- Purpose: an infusion bag hangs here by its eye while it is weighed, and a robot lifts it off.
- Datum: centre between two weigh-cell bosses on the port's side wall; x into the machine, y up, z out from the wall.
- Bosses: 10 mm across, ends at z = 2 mm, M4 threads 10 mm deep at y = ±45. Nothing else may touch the wall, or the reading is false.
- Bag: eye 12 mm, body 40 mm thick, 124 mm wide, up to 325 mm long below the eye. It hangs flat to the wall.
- Load: up to 1.5 kg on the cell, this part included.
- Room: x from -70 to 65, y from -395 to 70, z up to 140.
- Clean air, wiped with alcohol. Make 60 a year.

The part joins a plate on two bosses to a peg for the eye. Milled from solid, most of the block would become chips. At 60 a year I print it in PA12 powder as one piece and paint it, so that it wipes clean.

The plate is 70 x 120 x 8 mm and rests only on the bosses, so it keeps their 2 mm off the wall. Two M4 screws sit in 2 mm deep recesses.

The peg stands 20 mm above centre. It tapers from 20 to 16 mm, then drops to an 8 mm neck, where the eye settles 50 mm from the wall. A 40 mm bag then clears the screw heads by about 18 mm. The 11 mm head passes the 12 mm eye and keeps the bag from sliding off; its nose narrows to 6 mm to find the hole.

With 15 N at the neck's far end, the neck sees 15 x 8 / 50 = 2.4 N/mm², which is low for PA12.

The model, in FreeCAD:

```python
"""Bag clamp. A bag hangs on the peg by its eye, ports down; z = 0 lies on the bosses of the cell, which weighs the bag before and after its dose.
The robot takes it by the flap beside the eye."""

import math
import FreeCAD as App
import Part
from FreeCAD import Vector

CLEAR = {2: 2.4, 2.5: 2.9, 3: 3.4, 4: 4.5, 5: 5.5, 6: 6.6, 8: 9, 10: 11}
HEAD = {2: 3.8, 2.5: 4.5, 3: 5.5, 4: 7, 5: 8.5, 6: 10, 8: 13, 10: 16}  # ISO 4762


def grid(xs, ys):
    return [(x, y) for x in xs for y in ys]


def both(size):
    return (-size, size)


BAG_CLAMP_SCREWS = grid([0], both(45))
BAG_PEG = (0, 20)
BAG_PEG_OUT = 48


def holes(top, points, d, depth):
    return [Part.makeCylinder(d / 2, depth, Vector(x, y, top - depth)) for x, y in points]


def counterbored(top, points, size, depth, sunk):
    return holes(top, points, CLEAR[size], depth) + holes(top, points, math.ceil(HEAD[size]) + 0.5, sunk)


def block(x0, x1, y0, y1, z0, z1, r):
    box = Part.makeBox(x1 - x0, y1 - y0, z1 - z0, Vector(x0, y0, z0))
    upright = [e for e in box.Edges if e.BoundBox.ZLength > (z1 - z0) / 2]
    return box.makeFillet(r, upright)


def turned(profile, at):
    """A revolve of corners (diameter, z)."""
    x, y = at
    corners = [Vector(x + d / 2, y, z) for d, z in profile]
    face = Part.Face(Part.makePolygon(corners + corners[:1]))
    return face.revolve(Vector(x, y, 0), Vector(0, 0, 1), 360)


out = BAG_PEG_OUT
clamp = block(-35, 35, -60, 60, 0, 8, 5)
peg = turned([(0, 8), (20, 8), (16, out - 8), (8, out - 4), (8, out + 4), (11, out + 6), (6, out + 12), (0, out + 12)], BAG_PEG)
clamp = clamp.fuse(peg).removeSplitter()
clamp = clamp.cut(counterbored(8, BAG_CLAMP_SCREWS, 4, 8, 2)).removeSplitter()

result = clamp
Part.show(result)
```
